People on the floor read ON or OFF from this part on the side of a switch box hung overhead; it also carries one end of the swinging bail inside, and turns 40° with it, from 20° on the door's side of the line-end direction to 20° on the other. The box's wall is 1.5 mm thick with a 44.5 mm hole, and the bail's face lies 3.5 mm in from the wall's outer face, with a central M6 screw and two M5 screws at 16.5 mm radius, on a line 137° anticlockwise from the OFF pointer's direction, seen from outside the box. The bail's far end sets its place along the axis, so nothing here may rub on the wall, yet a 1 mm wire must not get in (IP40, indoors); the load is little more than the bail's weight and friction, and 2,000 are needed a year.

Sign and bearing can be one moulding, as the load is small. Glass-filled nylon runs in the plain steel hole without a bush.

A 44 mm journal turns in the 44.5 mm hole and stands 4.3 mm deep on the bail. The bail's face is only 3.5 mm in from the wall's outer face, so the flange stays 0.8 mm clear of the wall: it can't rub, and the gap is still too narrow for a 1 mm wire. The 64 mm flange covers the hole.

From the flange's rim two straight edges run out to a rounded tip 78 mm from the axis. Over 40° the tip moves 2 x 78 x sin 20° = 53 mm, which can be seen from below.

The journal is hollowed to a rim of about 2.2 mm, near the flange's 3 mm, so that it cools evenly and doesn't sink. Bosses inside carry the screws' clamping force straight to the bail. Two further 5.2 mm holes lie at right angles to the screws. They take no screw here and open into the hollow, which the bail's face closes, so a wire gets no further.

CAD program (CadQuery, mm):

```python
"""Pointer. z = 0 is the flange's inner face, 0.8 mm outside the wall; +z points out of the box."""

from math import cos, radians, sin
import cadquery as cq


def polar(r, angle, centre=(0, 0)):
    return centre[0] + r * cos(radians(angle)), centre[1] + r * sin(radians(angle))


LEVER_T = 3
DRAFT = 0.6
SIDES = (-1, 1)
SIDE_Z = 127
HUB_D = 64
HUB_JOURNAL = 44
HUB_T = 3
HUB_SCREW_R = 16.5
HUB_SCREW_ANGLE, POINTER_ANGLE = 23, 160
HUB_Z = SIDE_Z + 0.8  # the flange's inner face, 0.8 mm clear of the wall's outer face
BAIL_Z = 120.5
TIP_R = 3.5
TANGENT_ANGLE = 67.5

inner = BAIL_Z + LEVER_T - HUB_Z
turn = POINTER_ANGLE - HUB_SCREW_ANGLE
screws, spare = ([polar(s * HUB_SCREW_R, turn + a) for s in SIDES] for a in (0, 90))

# round plate, drawn out to a rounded tip on +x
tip_x = (HUB_D / 2 - TIP_R) / cos(radians(TANGENT_ANGLE))
hub = (
    cq.Workplane("XY")
    .moveTo(*polar(HUB_D / 2, TANGENT_ANGLE))
    .threePointArc((-HUB_D / 2, 0), polar(HUB_D / 2, -TANGENT_ANGLE))
    .lineTo(*polar(TIP_R, -TANGENT_ANGLE, (tip_x, 0)))
    .threePointArc((tip_x + TIP_R, 0), polar(TIP_R, TANGENT_ANGLE, (tip_x, 0)))
    .close()
    .extrude(HUB_T)
    .faces(">Z")
    .edges()
    .fillet(1)
)

# hollow journal
journal = cq.Workplane("XY").circle(HUB_JOURNAL / 2).extrude(inner, taper=DRAFT)
recess = (
    cq.Workplane("XY", origin=(0, 0, inner))
    .circle(HUB_JOURNAL / 2 - 2.2)
    .extrude(-inner, taper=1)
)
hub = hub.union(journal.cut(recess))

# screw and centre bosses
screw_bosses = cq.Workplane("XY").pushPoints(screws).circle(9.5 / 2).extrude(inner, taper=1)
centre_boss = cq.Workplane("XY").circle(5.5).extrude(inner, taper=1)
hub = hub.union(screw_bosses).union(centre_boss)

# screw, spare and centre holes
holes = (
    cq.Workplane("XY", origin=(0, 0, inner))
    .pushPoints(screws + spare)
    .circle(5.2 / 2)
    .extrude(HUB_T - inner)
)
bore = cq.Workplane("XY", origin=(0, 0, inner)).circle(3.1).extrude(HUB_T - inner)

result = hub.cut(holes).cut(bore)
```
